Two of these carry the side table of a panel drilling machine, one along each edge, between an end plate at the machine and a nose plate 1,584 mm away. From the machine's end, a pedestal supports the outer 400 mm, and two laminate tops 8 mm thick are held by M5 × 16 countersunk screws at 60.5, 390.5, 720.5, 860.5, 1,190.5 and 1,520.5 mm; cross members 60 mm high are welded in between. A panel can put 600 N on one side at mid-span, and the surface should sag less than 0.5 mm so that panels stay level with the main table. Production takes 240 a year.

Sag governs, over a free span of 1,184 mm from the end plate to the pedestal. In S235 hollow section of 60 × 60 × 5 mm, 600 N in the middle gives 600 × 1,184³ / (48 × 210,000 × 524,000) = 0.19 mm. The stress is only about 10 MPa.

The section is as high as the cross members, so the frame's top is flat and can be laid on a plain table for welding. Both ends are square saw cuts that butt against the plates.

The tops are screwed from above into six M5 threads in the upper wall. A 16 mm screw through 8 mm of laminate reaches right through the 5 mm wall, which gives six turns of thread without nuts. The threads are tapped after welding, so they lie where the tops' holes are.

The part in FreeCAD (millimetres):

```python
"""Side tube, along x. Its end at the machine is at x = -11.43, and distances from that end run toward -x."""

import FreeCAD as App
import Part
from FreeCAD import Vector

DOWN = Vector(0, 0, -1)


def both(half, middle=0):
    return middle - half, middle + half


SHEET = 1.9
PLATE = 6.35
THICK_PLATE = 9.53
FRONT = -SHEET
SIDE_L = 1600
SIDE_TUBE = 60
SIDE_WALL = 5
SIDE_FRONT = FRONT - SIDE_L
SIDE_TOP_SCREWS = (-330, 0, 330)


def holes(shape, points, way, d, depth):
    return shape.cut([Part.makeCylinder(d / 2, depth, p, way) for p in points])


def rounded_bar(w, h, r, ends):
    bar = Part.makeBox(ends[1] - ends[0], w, h, Vector(ends[0], -w / 2, -h / 2))
    return bar.makeFillet(r, [e for e in bar.Edges if e.BoundBox.XLength > 1])


def hollow_section(w, h, wall, ends):
    """A length of rectangular tube along x."""
    outside = rounded_bar(w, h, 1.5 * wall, ends)
    inside = rounded_bar(w - 2 * wall, h - 2 * wall, 0.5 * wall, ends)
    return outside.cut(inside)


SIDE_TUBE_Y = (SIDE_FRONT + PLATE, FRONT - THICK_PLATE)
SIDE_TOP_Y = both(SIDE_L / 4, FRONT - SIDE_L / 2)

tube = hollow_section(SIDE_TUBE, SIDE_TUBE, SIDE_WALL, SIDE_TUBE_Y)
screws = [Vector(top + y, 0, SIDE_TUBE / 2) for top in SIDE_TOP_Y for y in SIDE_TOP_SCREWS]
tube = holes(tube, screws, DOWN, 5, SIDE_WALL)

result = tube
Part.show(result)
```
